A robot arm's lowest joint needs a foot: it links the joint's output to a round plate that gets bolted to the robot's deck.

Datum: the output's face, distances toward the deck.
- Output: centring boss 34 mm wide and 4 mm high; twelve M4 screws on a 57 mm circle, the first at 0°; two 5 mm dowels on that circle, at 15° and 165°. Their heads are diamond-shaped and bear only along the circle.
- Deck plate: 124 mm wide, upper face at 20 mm, deck at 34 mm. Eight M5 threads in its rim, at 26.5 mm, the first at 22.5°. The plate alone should rest on the deck.
- Going the other way, the reducer's 115 mm flange turns inside the foot's reach, together with the arm's housing, which is 128 mm wide and begins at −34 mm. A felt ring seals there; leave it 2 mm.

Loads: 217 N m about the axis, and as much tipping the arm over. Coolant runs down the outside. Yearly need: 100.

Every surface is round about one axis, so the foot is turned from 6061, then drilled and reamed in a jig and painted outside. Bores, seats and countersinks are masked: a coat would fill the fits and cost the screws some of their clamp.

A 10 mm web takes the output's screws. At 217 N m each of the twelve must clamp with 217 / 0.0285 / 12 / 0.15 = 4.2 kN for friction to carry the torque, which M4 screws of high grade can give. The dowel holes are 5.03 mm; they clock the foot and back the screws up. A 34.06 mm bore centres it.

Toward the housing a skirt, 116.5 mm inside, clears the 115 mm flange and ends at −32 mm, which leaves the felt its 2 mm. Outside, a cone widens from the housing's 128 mm to 140 mm.

There a 124.06 mm bore takes the deck plate. The wall is 8 mm, enough to sink eight countersunk M5 screws, each loaded with about 440 N by the torque and at most 875 N by the tipping moment. Fitted dry, this joint would let coolant creep past the heads and along the 0.03 mm gap round the plate, so the bore and the screws are coated with liquid sealant when the plate goes in. It is a kind that withstands coolant and never sets, because the plate has to come out again before the output's screws can be reached. The rim ends at 33.5 mm, so only the plate touches the deck.

CAD program (CadQuery, mm):

```python
"""Foot. z = 0 is the reducer's seat and z rises toward the deck; the output's face, the brief's datum, lies at z = 26."""

import math
import cadquery as cq

CLEAR = {4: 4.5, 5: 5.5}
SINK = 0.3  # countersunk heads lie this far under the face
SEAM = 0.5  # gap between the foot's rim and the deck
SHOULDER_H = 200
CASE_FLANGE = 8
LIP_GAP = 2
DOWEL_FIT = 0.03
SLIP = 0.06

SHELL = 126
DOWN = 132
OUT_Z = 21
OUT_PCD = 57
OUT_N = 12
OUT_SCREW = 4
DOWEL = 5
WEB_FRONT = OUT_Z + 5
WEB_BACK = WEB_FRONT + 10
BOSS_D = 26 + 8
SKIRT_D = 115 + 1.5

FOOT_D = 140
FOOT_PLATE_D = 124
FOOT_PLATE_T = 14
FOOT_H = SHOULDER_H - DOWN - CASE_FLANGE


def broken(profile):
    """Radius and z of a turned profile, given as (diameter, z) or (diameter, z, chamfer)."""
    corners, points = [cq.Vector(p[0] / 2, p[1], 0) for p in profile], []
    for k, (at, given) in enumerate(zip(corners, profile)):
        near = (corners[k - 1], corners[(k + 1) % len(corners)])
        points += [at + (other - at).normalized() * given[2] for other in near] if len(given) > 2 else [at]
    return [(round(p.x, 4), round(p.y, 4)) for p in points]


# The inside of the link, from its web out to the seam, and the rim there
LIP_Z = LIP_GAP - CASE_FLANGE
SKIRT = [(BOSS_D + SLIP, WEB_FRONT, 0.5), (SKIRT_D, WEB_FRONT), (SKIRT_D, LIP_Z, 0.4), (SHELL + 2, LIP_Z, 0.4)]

FOOT_SEAT = FOOT_H - FOOT_PLATE_T
FOOT_PROFILE = [*SKIRT, (FOOT_D, FOOT_SEAT - 2), (FOOT_D, FOOT_H - SEAM, 0.5), (FOOT_PLATE_D + SLIP, FOOT_H - SEAM, 0.8), (FOOT_PLATE_D + SLIP, FOOT_SEAT),
                (FOOT_PLATE_D - 10, FOOT_SEAT), (FOOT_PLATE_D - 10, WEB_BACK), (BOSS_D + SLIP, WEB_BACK, 0.5)]
FOOT_SCREW = 5
FOOT_SCREW_N = 8
FOOT_SCREW_Z = FOOT_H - FOOT_PLATE_T / 2 - 0.5  # they and the plate's bore get liquid sealant at assembly


foot = cq.Workplane("XZ").polyline(broken(FOOT_PROFILE)).close().revolve(360, (0, 0), (0, 1))

# Output screws
foot = foot.cut(
    cq.Workplane("XY", origin=(0, 0, OUT_Z))
    .polarArray(OUT_PCD / 2, 0, 360, OUT_N)
    .circle(CLEAR[OUT_SCREW] / 2)
    .extrude(WEB_BACK - OUT_Z)
)

# Two dowels between the output's screws. They aren't opposite, so that a link goes on in one way only.
dowel_angle = math.radians(180 / OUT_N)
dowel_x = OUT_PCD / 2 * math.cos(dowel_angle)
dowel_y = OUT_PCD / 2 * math.sin(dowel_angle)
foot = foot.cut(
    cq.Workplane("XY", origin=(0, 0, OUT_Z))
    .pushPoints([(dowel_x, dowel_y), (-dowel_x, dowel_y)])
    .circle((DOWEL + DOWEL_FIT) / 2)
    .extrude(WEB_BACK - OUT_Z)
)

# Clearance holes with countersinks for ISO 10642 heads
hole_r = CLEAR[FOOT_SCREW] / 2
top = 1.12 * FOOT_SCREW + SINK
screw = (
    cq.Workplane("XZ", origin=(FOOT_D / 2, 0, FOOT_SCREW_Z))
    .polyline([(-10, 0), (1.5, 0), (1.5, top + 1.5), (hole_r - top, hole_r), (-10, hole_r)])
    .close()
    .revolve(360, (0, 0), (1, 0))
)
for k in range(FOOT_SCREW_N):
    foot = foot.cut(screw.rotate((0, 0, 0), (0, 0, 1), 360 * (k + 0.5) / FOOT_SCREW_N))

result = foot
```
